The left half of a desilting auger carries a screw surface that moves silt and stones toward the middle. It is built from three equal pieces in a row; you design that piece, 180 a year.

The auger's tube is 60 mm across. The screw reaches 150 mm across and climbs 86 mm a turn, right-handed. Each piece covers 43 mm of length, and the next one starts where it ends, half a turn further. They are welded to the tube and to each other. The row's inner end, toward the middle, stands free; its outer end stops 0.4 mm short of a disc on the tube.

A stone can jam at the rim while the drive pushes with 50 N m; a sudden shock can reach 120 N m before a bolt in the drive breaks. Silt scours both faces, and the water is sewage.

At 43 mm of an 86 mm pitch, a piece is half a turn. That suits fitting as well: a half ring goes onto the tube from the side.

I laser cut a flat blank from 6.35 mm 316, press it to pitch and tumble it. The inner edge is 60.2 mm across, a close fit for the weld. Each piece stops 0.1 degrees short of the half turn, and the weld to its neighbour closes that gap.

A stone jammed at the rim takes 50/0.075 = 670 N round the axis. With a friction of 0.3 on the 10 degree slope, that means about 1.3 kN along the axis, on a lever of 45 mm. Within the row, if 90 mm of the root shares it, the plate sees some 97 MPa, under the yield of 205. Thinner sheet of 3 mm would bend: the stress rises with the square, to over 400 MPa. A shock of 120 N m at the rim gives some 230 MPa in my plate too, and some 470 at the row's free inner end, so it may bend a flight; I accept that.

The row's free inner end sets the thickness. A stone jammed there has root on one side only, so about 45 mm shares the load. Plate of 4.76 mm would do within the row, but here it would see some 350 MPa at 50 N m, 70% over the yield; 6.35 mm brings that down to some 195 MPa.

At the tube, the thicker plate reaches 0.9 mm further along the axis, which would run it into the disc. I ask the auger's designer to start the row 0.9 mm nearer the middle; that keeps the 0.4 mm at the disc.

The part in CadQuery (millimetres):

```python
"""Flight left. Half a turn: right-handed on the left, so that both sides feed the middle."""

import math
import cadquery as cq

T6 = 6.35  # the row's free inner end has root on one side only
LEFT, RIGHT = 1, -1
AUGER_D = 150
AUGER_PITCH = 86
AUGER_TUBE = 60
FLIGHT_GAP = 0.1


def screw_section(corners, hand, turns):
    """A section (r, z) screwed round the auger's axis."""
    path = cq.Wire.makeHelix(AUGER_PITCH, AUGER_PITCH * turns, AUGER_D / 2, lefthand=hand == RIGHT)
    return cq.Workplane("XZ").polyline(corners).close().sweep(cq.Workplane(obj=path), isFrenet=True)


def flight_faces(*radii):
    """(r, z) along the upper face of a flight, whose plate lies steeper toward the tube."""
    return [(r, T6 / 2 * math.hypot(1, AUGER_PITCH / (math.tau * r))) for r in radii]


side = LEFT

upper = flight_faces(AUGER_TUBE / 2 + 0.1, AUGER_D / 2)
flight = screw_section(upper + [(r, -z) for r, z in upper[::-1]], side, (180 - FLIGHT_GAP) / 360)

result = flight
```
